A drone's rear propeller is held on its motor shaft by this one part, which also closes the hub to the airflow.

- Shaft: M8 x 1.25, right-hand, standing 12 mm out of the propeller.
- Propeller hub: 33 mm across, with a flat face to clamp against. The motor's seat on its other side is 24 mm across.
- Running: up to 8,000 rpm and 1.8 N m, anticlockwise seen from behind. Thrust presses the propeller toward the motor, away from this part. The motor is braked electrically, which reverses the torque.
- Fitted and removed in the field with nothing more than a plain 3 mm bar.
- It sits far behind the aircraft's centre of gravity, so every gram counts against the balance.
- Number needed: 100 a year.

It is a nut with a streamlined shape, so I turn it from 6061 aluminium bar. It is 38 mm across, to cover the 33 mm hub, and 28 mm long, with a short cylinder running into a dome.

The thread is 14 mm deep, so all 12 mm of the shaft engages before the end bottoms. A right-hand thread is correct here: the propeller's drag turns it clockwise against the shaft, seen from behind, which tightens the nut. When the motor brakes, the propeller's inertia pulls the other way, with up to 1.8 N m, and only the clamping holds the nut. So it must be tightened to 3 N m, which is 30 N at each end of a 100 mm bar: at a friction of 0.15 that clamps with 1.2 kN, and the motor's seat then holds 1.5 N m and the thread 0.5 N m. A cross hole near the tip takes the bar, in solid metal beyond the bore. It is drilled 3.2 mm, because a 3 mm hole would leave a 3 mm bar no play. Tightening to 3 N m stresses the bar to 440 MPa where it enters the dome, so it must be of spring steel; mild steel would bend.

To save weight so far aft, six pockets of 9.5 mm are drilled from the back, on a radius of 11.5 mm. They leave 2 mm between neighbours, 2.7 mm round the thread and about 1.9 mm under the dome, and enough of the flat face still bears on the hub.

CAD program (build123d, mm):

```python
"""Spinner. A domed nut M8, tightened with a bar through its tip."""

from build123d import *

SPINNER_D = 38
SPINNER_LONG = 28


def bar(d, start, end):
    start, end = Vector(start), Vector(end)
    return Solid.make_cylinder(d / 2, (end - start).length, Plane(start, z_dir=end - start))


def turned(outline):
    """A solid of revolution about z from (radius, z)."""
    with BuildPart() as part:
        with BuildSketch(Plane.XZ):
            Polygon(*outline, align=None)
        revolve(axis=Axis.Z)
    return part.part


SPINNER_THREAD, SPINNER_BORE, SPINNER_CYLINDER, SPINNER_R, SPINNER_TIP, TOMMY_AT, TOMMY_D = 14, 17, 6, 24, 4, 23, 3.2  # the last is the cross hole, with 0.2 of play for a 3 mm bar
SPINNER_POCKETS, SPINNER_POCKET = PolarLocations(11.5, 6).locations, (9.5, 14)  # drilled from the back, to lighten it

r, deep = SPINNER_POCKET[0] / 2, SPINNER_POCKET[1]
pocket = turned([(0, 0), (r, 0), (r, deep - 0.6 * r), (0, deep)])
with BuildPart() as part:
    with BuildSketch(Plane.XZ):
        with BuildLine():
            Polyline((SPINNER_TIP / 2, SPINNER_LONG), (0, SPINNER_LONG), (0, SPINNER_BORE), (3.4, SPINNER_BORE), (3.4, SPINNER_THREAD), (4, SPINNER_THREAD), (4, 0), (SPINNER_D / 2, 0), (SPINNER_D / 2, SPINNER_CYLINDER))
            RadiusArc((SPINNER_D / 2, SPINNER_CYLINDER), (SPINNER_TIP / 2, SPINNER_LONG), -SPINNER_R)
        make_face()
    revolve(axis=Axis.Z)
    add(bar(TOMMY_D, (-20, 0, TOMMY_AT), (20, 0, TOMMY_AT)), mode=Mode.SUBTRACT)
    with Locations(SPINNER_POCKETS):
        add(pocket, mode=Mode.SUBTRACT)

result = part.part
```
